This part holds the stator and rear shaft bearing of a small frameless motor in a robot's wrist.
- Datum: its front joint face, z = 0, z rearward.
- In front, a plate's 37.91 mm pilot enters by 2 mm. Four M3 screws on a 54 mm circle at 30, 150, 210 and 330° pass through from behind; their heads are 5.5 mm wide and need straight access.
- Stator: steel, 38 mm outside, z = 4.5 to 22. It must not slip at 0.42 N m, 45 K above room temperature.
- Rear bearing: 15 × 24 × 5 mm from z = 22.5, free to slide, with a wave washer 0.5 mm high behind it. A 17 mm spacer turns through the back.
- Circuit board: two M2.5 posts on a 42 mm circle at 65 and 245°, standing at z = 29.
- The motor's lead leaves at 135° with its plug already on.
- In some joints a frame seats at z = 2.5 round a 62 mm rim; its 48.6 mm bore passes over the back.
- 36 needed yearly.

A shrink fit holds the stator without screws. The bore is 37.94 mm, so 0.06 mm tight. Aluminium outgrows steel by about 0.02 mm at 45 K, which leaves 0.04. The 2 mm wall then sees at most 0.06 / 37.94 × 71,700 = 113 MPa, easy for 7075-T6. The part is turned, so stator and bearing seat share an axis, and the back is milled.

The bearing seat is 24.01 mm, a sliding fit, with a floor at z = 28 for the washer. The flange is 62 mm across and 2.5 mm thick. The shell is 42 mm outside, too small for threads on a 42 mm circle, so the back widens to 48 mm. That still clears the screw heads by 0.25 mm.

Behind the stator the back is milled down to a 2 mm web. Only the bearing's 28 mm boss and a 7 mm bar to the two post threads stay full height. A 9 mm notch, open to the outside, lets the plug out and leaves 12.5 mm of the stator's length in a full ring.

The model, in build123d:

```python
"""Motor housing. The front joint face, the brief's z = 0, lies at z = 26.5 here; z runs rearward in both."""

import math
from build123d import *

LIGHT_PRESS = 0.01  # here the play of the rear bearing, which slides in its seat
SHRINK = 0.06  # interference of the stator, of which warm aluminium gives up 0.02
LEAD = 0.4  # lead-in chamfer
PITCH = {2: 0.4, 2.5: 0.45, 3: 0.5, 4: 0.7, 5: 0.8}
TAP_DRILL = {2: 1.6, 2.5: 2.05, 3: 2.5, 4: 3.3, 5: 4.2}
CLEAR = {2: 2.4, 2.5: 2.9, 3: 3.4, 4: 4.5, 5: 5.5}
DRILL_POINT = 140
BALL_D = 24
BALL_W = 5
BALL_SHOULDER = 21.5
SPACER_L, WAVE_GAP, BACK_WEB, POST_BAR = 2, 0.5, 2, 7
BRAKE_D = 34
BRAKE_PCD = 29
BRAKE_ANGLES = (0, 180)
NUT_Z = 56
POST_PCD, POST_ANGLES = 42, (65, 245)
LEAD_NOTCH, LEAD_NOTCH_DROP = (12, 9), 5  # open to the outside, so that the motor's plug passes
MOTOR_LEAD_ANGLE = 135


class Large:
    """The unit of J1 to J4: strain-wave set of size 20, motor 50 x 8, and a brake"""
    RATIO, RATED, PEAK = 160, 28, 64  # N m, the gear's own ratings; at 70% the motor would give 30 and 90
    FLEX_D, FLEX_BOSS, FLEX_BORE, FLEX_PCD, FLEX_ANGLES = 51, 32, 20, 26, [15 + 30 * k for k in range(12)]
    SPLINE_D, SPLINE_Z, SPLINE_END, SPLINE_PCD, SPLINE_ANGLES = 70, 19, 25, 62, (15, 45, 135, 165, 195, 225, 315, 345)
    DOWEL_ANGLES, DOWEL_L, DOWEL_SEAT, DOWEL_SLOT = (75, 255), 14, 6.2, 3.6
    WAIST_END, SHOULDER_END, FLEX_ROOM = 10.5, 11.5, 53
    PLATE_END, PILOT_END, FLANGE_END, FLANGE_D = 27, 28.5, 29.5, 68
    FRONT_BALL_Z, REAR_BALL_Z = SPLINE_END + SPACER_L, 45.5
    STATOR_D, STATOR_BORE, STATOR_Z, STATOR_END = 50, 32, 29, 45
    ROTOR_BORE, ROTOR_Z, ROTOR_END = 26, 33, 42
    MOTOR_D, BACK_D, PAD_D, MOTOR_END = 53, 53, 35, 52.5


class Small:
    """The unit of J5 to J7: strain-wave set of size 17, and motor 38 x 10"""
    RATIO, RATED, PEAK = 100, 11, 28  # N m, the motor's at 70%; the gear bears 16 and 37
    FLEX_D, FLEX_BOSS, FLEX_BORE, FLEX_PCD, FLEX_ANGLES = 44, 30, 15, 24, [22.5 + 45 * k for k in range(8)]
    SPLINE_D, SPLINE_Z, SPLINE_END, SPLINE_PCD, SPLINE_ANGLES = 60, 18.5, 23.5, 54, (30, 150, 210, 330)
    PLATE_END, PILOT_END, FLANGE_END, FLANGE_D = 26.5, 28.5, 29, 62
    FRONT_BALL_Z, REAR_BALL_Z = SPLINE_END + SPACER_L, NUT_Z - SPACER_L - BALL_W
    STATOR_D, STATOR_BORE, STATOR_Z, STATOR_END = 38, 24, 31, 48.5
    ROTOR_BORE, ROTOR_Z, ROTOR_END = 18, 33, 46.5
    MOTOR_D, BACK_D, PAD_D, MOTOR_END = 42, 48, 28, 55.5


def polar(radius, angle, z=0):
    return Vector(radius * math.cos(math.radians(angle)), radius * math.sin(math.radians(angle)), z)


def circle_of(pcd, angles, z=0):
    return [polar(pcd / 2, angle, z) for angle in angles]


def frame(origin, z_dir, x_dir=None):
    return Plane(origin=origin, x_dir=x_dir, z_dir=z_dir).location


def facing(points, way):
    """Frames on the given points whose z points out of the work."""
    return [frame(point, way) for point in points]


def polygon(points, plane=Plane.XY, round_at=()):
    """A closed outline; round_at pairs a corner's number with its radius."""
    with BuildSketch() as outline:
        Polygon(*points, align=None)
        for index, radius in round_at:
            fillet(outline.vertices().sort_by_distance((*points[index], 0))[0], radius)
    return plane * Face(outline.face().outer_wire())


def rounded(size, radius, plane=Plane.XY, at=(0, 0), inset=0):
    with BuildSketch() as outline:
        with Locations(at):
            RectangleRounded(size[0] - 2 * inset, size[1] - 2 * inset, min(radius, min(size) / 2 - 0.01) - inset)
    return plane * outline.face()


def rise(face, way, mode=Mode.ADD):
    """Extrudes an outline by a vector."""
    extrude(face, amount=Vector(way).length, dir=Vector(way).normalized(), mode=mode)


def turn(section, mode=Mode.ADD):
    """Revolves a half section, given as (radius, z), about z."""
    revolve(polygon(section, Plane.XZ), Axis.Z, mode=mode)


def rounds(frames, d, length, mode=Mode.ADD):
    """A cylinder from each frame along its -z."""
    with Locations(*frames):
        Cylinder(d / 2, length, align=(Align.CENTER, Align.CENTER, Align.MAX), mode=mode)


def holes(frames, d, depth):
    rounds(frames, d, depth, Mode.SUBTRACT)


def shaped_holes(frames, section):
    drill = Solid.revolve(polygon(section, Plane.XZ), 360, Axis.Z)
    add([at * drill for at in frames], mode=Mode.SUBTRACT)


def point_of(d):
    return d / 2 / math.tan(math.radians(DRILL_POINT / 2))


def drilled_for(thread, depth):
    return depth + 1.6 * PITCH[thread]


def tapped_holes(frames, thread, depth):
    core, drilled = TAP_DRILL[thread], drilled_for(thread, depth)
    shaped_holes(frames, [(0, 0), (thread / 2, 0), (thread / 2, -depth), (core / 2, -depth), (core / 2, -drilled), (0, -drilled - point_of(core))])


UP = (0, 0, 1)
BRAKE_TAP = 3.8
POST_TAP = 5.8


def spline_screws(u, z):
    return circle_of(u.SPLINE_PCD, u.SPLINE_ANGLES, z)


def motor_housing_section(u):
    """The rear bearing slides in its seat, against a wave washer."""
    stator, seat, shell, back = (u.STATOR_D - SHRINK) / 2, (BALL_D + LIGHT_PRESS) / 2, u.MOTOR_D / 2, u.BACK_D / 2
    roof, floor = u.STATOR_END + 1, u.REAR_BALL_Z + BALL_W + WAVE_GAP
    inside = [(stator + LEAD, u.PLATE_END), (stator, u.PLATE_END + LEAD), (stator, u.STATOR_END), (stator - 1.5, u.STATOR_END), (stator - 1.5, roof),
              (seat + LEAD, roof), (seat, roof + LEAD), (seat, floor), (BALL_SHOULDER / 2, floor), (BALL_SHOULDER / 2, u.MOTOR_END)]
    collar = [(back, roof - 3), (shell, roof - 3)] if back > shell else []
    return inside + [(back, u.MOTOR_END), *collar, (shell, u.FLANGE_END), (u.FLANGE_D / 2, u.FLANGE_END), (u.FLANGE_D / 2, u.PLATE_END)]


def motor_pad(u):
    """What stands on the web of a motor housing's back: the boss of bearing and brake, and a bar out to the board's posts."""
    with BuildSketch() as outline:
        Circle(u.PAD_D / 2)
        Rectangle(u.BACK_D + 1, POST_BAR)
        fillet([v for v in outline.vertices() if abs(v.X) < u.PAD_D / 2], 3.2)
    return Pos(0, 0, u.MOTOR_END) * Rot(0, 0, POST_ANGLES[0]) * outline.face()


def web_top(u):
    return u.STATOR_END + 1 + BACK_WEB


def lead_notch(u):
    return Rot(0, 0, MOTOR_LEAD_ANGLE) * rounded(LEAD_NOTCH, 2.2, Plane.XY.offset(u.MOTOR_END), ((BRAKE_D + LEAD_NOTCH[0]) / 2, 0))


u = Small

posts = facing(circle_of(POST_PCD, POST_ANGLES, u.MOTOR_END), UP)
with BuildPart() as housing:
    turn(motor_housing_section(u))
    relief = Face(Wire.make_circle(u.FLANGE_D / 2, Plane.XY.offset(u.MOTOR_END)), [motor_pad(u).outer_wire()])
    rise(relief, (0, 0, web_top(u) - u.MOTOR_END), Mode.SUBTRACT)
    holes(facing(spline_screws(u, u.FLANGE_END), UP), CLEAR[3], u.FLANGE_END - u.PLATE_END)
    if u is Large:
        tapped_holes(facing(circle_of(BRAKE_PCD, BRAKE_ANGLES, u.MOTOR_END), UP), 2, BRAKE_TAP)
        holes(posts, 2.5, u.MOTOR_END - u.STATOR_END)
    else:
        tapped_holes(posts, 2.5, POST_TAP)
    rise(lead_notch(u), (0, 0, u.STATOR_END - LEAD_NOTCH_DROP - u.MOTOR_END), Mode.SUBTRACT)

result = housing.part
```
